The lid closes a round water tank, and every pipe that enters from above passes through it. Datum: tank axis and rim plane, y toward the front.

- Rim: radius 128, mouth radius 111.8, ten 4.2 mm screws on radius 122.5. An O-ring lies in a ledge just outside the mouth.
- Filler: the user pours through a 40 mm hole in the roof, 101 mm up at (0, −43). A cap with a 36 × 3 thread and rubber disc seals on a mouth 120.8 mm up.
- Hoses of 9 mm bore: water return at (−35, 35), level tube's air line at (−88, −3). Returning water must enter below the lowest level, 90 mm down.
- Sealing grommets for 14 mm holes: copper tubes at (±80, 55), probe at (50, −35).
- Two wire mounts, each with a 4.2 × 13 screw, at (−55, 20) and (14, 64). Water must not escape there.

Distilled water, 0.05 bar, 3,000 a year.

Moulding filler, hose tails and return pipe in one piece with the lid removes the joints that could leak. It is polypropylene, 3 mm thick.

A skirt 8 mm deep drops into the mouth with 1.2 mm of play. It centres the lid and keeps the O-ring from creeping inward. The ten screws are 76 mm apart.

The filler neck rises 120.8 mm, through the roof, and has 18 mm of thread at its top. Its bore narrows from 32 to 30 mm going up, so the core can be drawn downward.

Both hose tails are 10 mm across the teeth. Under the return one, a dip tube reaches 115 mm down, 25 mm below the lowest level. Its bore widens from 12 to 14.4 mm toward the tip, again for the core, and its wall thins to 1.2 mm.

The wire mounts' screws enter blind bosses that reach 12 mm down, with 2 mm left closed below the pilot holes. Split jaws in the mould form the neck's thread and the teeth.

CAD program (CadQuery, mm):

```python
"""Tank lid."""

from math import cos, radians, sin, tan
import cadquery as cq

TOP = 401
T = 1.21  # sheet steel of the case's floor, on which the tank stands
FOOT_H = 12
DECK = FOOT_H + T
TAIL_D, TAIL_BORE, TAIL_L, TOOTH, TOOTH_PITCH = 10, 7, 20, 0.4, 5  # barb for 9 mm hose
CAP_WALL = 2.5
WASHER_T = 2
SQUEEZE = 0.3
TANK_Y, TANK_R, TANK_WALL, TANK_DRAFT, TANK_SKIRT, RIM_Z, RIM_R = 375, 109, 3, 0.6, 13, 300, 128
TANK_H = RIM_Z - DECK
MOUTH_R = TANK_R + (TANK_H - TANK_SKIRT - TANK_WALL) * tan(radians(TANK_DRAFT))
LID_PCR = 122.5
LID_SCREWS = 10
LID_SKIRT = 8
BOSS_D = 8.5
PILOT = 3.3
RETURN_AT, BREATHER_AT, PROBE_AT = (-35, 410), (-88, 372), (50, 340)
SPIGOT_ROOT = 6
DIP_L = 115
DIP_BORE = 12
DIP_WALL = 1.2
GROMMET_HOLE = 14
FILL_Y = 332
FILL_H = 22
NECK_D = 36
NECK_THREAD = 18
FILL_Z = TOP + 2
NECK_TOP = FILL_Z + FILL_H - CAP_WALL - WASHER_T + SQUEEZE
COIL_R = 80
COIL_BEND = 40
COIL_LEAD = 15
TIE_BOSSES, TIE_BOSS_L = [(-55, 20), (14, 64)], 12  # blind bosses under the tank's lid, for two tie mounts


def polar(r, angles, x=0, y=0):
    return [(x + r * cos(radians(a)), y + r * sin(radians(a))) for a in angles]


LID_BOSSES = polar(LID_PCR, range(0, 360, 360 // LID_SCREWS))
RISERS = [(s * COIL_R, TANK_Y + COIL_LEAD + COIL_BEND) for s in (1, -1)]


def rod(d, z0, z1, at=((0, 0),)):
    return cq.Workplane("XY", origin=(0, 0, z0)).pushPoints(at).circle(d / 2).extrude(z1 - z0)


def revolved(*profile, at=((0, 0),)):
    body = cq.Workplane("XZ").polyline(profile).close().revolve(360, (0, 0, 0), (0, 1, 0)).val()
    return cq.Workplane("XY").pushPoints(at).eachpoint(lambda place: body.moved(place))


def teeth(z):
    """The outline of a hose tail from its root at z to its tip."""
    r, points = TAIL_D / 2, [(TAIL_D / 2 - TOOTH, z)]
    for s in range(TOOTH_PITCH, TAIL_L, TOOTH_PITCH):
        points += [(r - TOOTH, z + s), (r, z + s + 0.8), (r, z + s + 1.5)]
    return points + [(r - TOOTH, z + TAIL_L)]


FILL_AT = [(0, FILL_Y - TANK_Y)]
LID_SPIGOTS = [(x, y - TANK_Y) for x, y in (RETURN_AT, BREATHER_AT)]
DIP_TAPER = DIP_L * tan(radians(TANK_DRAFT))


def lid_room():
    """The bores of neck, spigots and dip tube."""
    neck, tip = NECK_TOP - RIM_Z, TANK_WALL + SPIGOT_ROOT + TAIL_L
    return (
        revolved((0, 0), (NECK_D / 2 - 1.9, 0), (NECK_D / 2 - 3, neck), (0, neck), at=FILL_AT)
        .union(revolved((0, 0), (TAIL_BORE / 2, 0), (TAIL_BORE / 2 - 0.3, tip), (0, tip), at=LID_SPIGOTS))
        .union(
            revolved(
                (0, 0), (DIP_BORE / 2, 0), (DIP_BORE / 2 + DIP_TAPER, -DIP_L), (0, -DIP_L), at=LID_SPIGOTS[:1]
            )
        )
    )


def lid_pilots():
    return revolved(
        (0, TANK_WALL),
        (PILOT / 2 + 0.06, TANK_WALL),
        (PILOT / 2 - 0.06, 2 - TIE_BOSS_L),
        (0, 2 - TIE_BOSS_L),
        at=TIE_BOSSES,
    )


w, neck, r = TANK_WALL, NECK_TOP - RIM_Z, MOUTH_R - 1.2
root, dip = w + SPIGOT_ROOT, DIP_BORE / 2 + DIP_TAPER + DIP_WALL
lid = (
    revolved(
        (0, w),
        (RIM_R - 0.1, w),
        (RIM_R, 0),
        (r, 0),
        (r - 0.15, -LID_SKIRT),
        (r - 2, -LID_SKIRT),
        (r - 2.2, 0),
        (0, 0),
    )
    .union(
        revolved(
            (0, w), (NECK_D / 2 + 1, w), (NECK_D / 2, neck - NECK_THREAD), (NECK_D / 2, neck), (0, neck), at=FILL_AT
        )
    )
    .union(
        revolved(
            (0, w),
            (TAIL_D / 2 + 1, w),
            (TAIL_D / 2 + 0.5, root),
            *teeth(root),
            (0, root + TAIL_L),
            at=LID_SPIGOTS,
        )
    )
    .union(revolved((0, 0), (dip + DIP_TAPER, 0), (dip, -DIP_L), (0, -DIP_L), at=LID_SPIGOTS[:1]))
    .union(
        revolved((0, 0), (BOSS_D / 2 + 0.25, 0), (BOSS_D / 2, -TIE_BOSS_L), (0, -TIE_BOSS_L), at=TIE_BOSSES)
    )
    .cut(lid_pilots())
    .cut(lid_room())
    .cut(rod(GROMMET_HOLE, 0, w, [(x, y - TANK_Y) for x, y in (*RISERS, PROBE_AT)]))
    .cut(rod(4.5, 0, w, LID_BOSSES))
)

result = lid
```
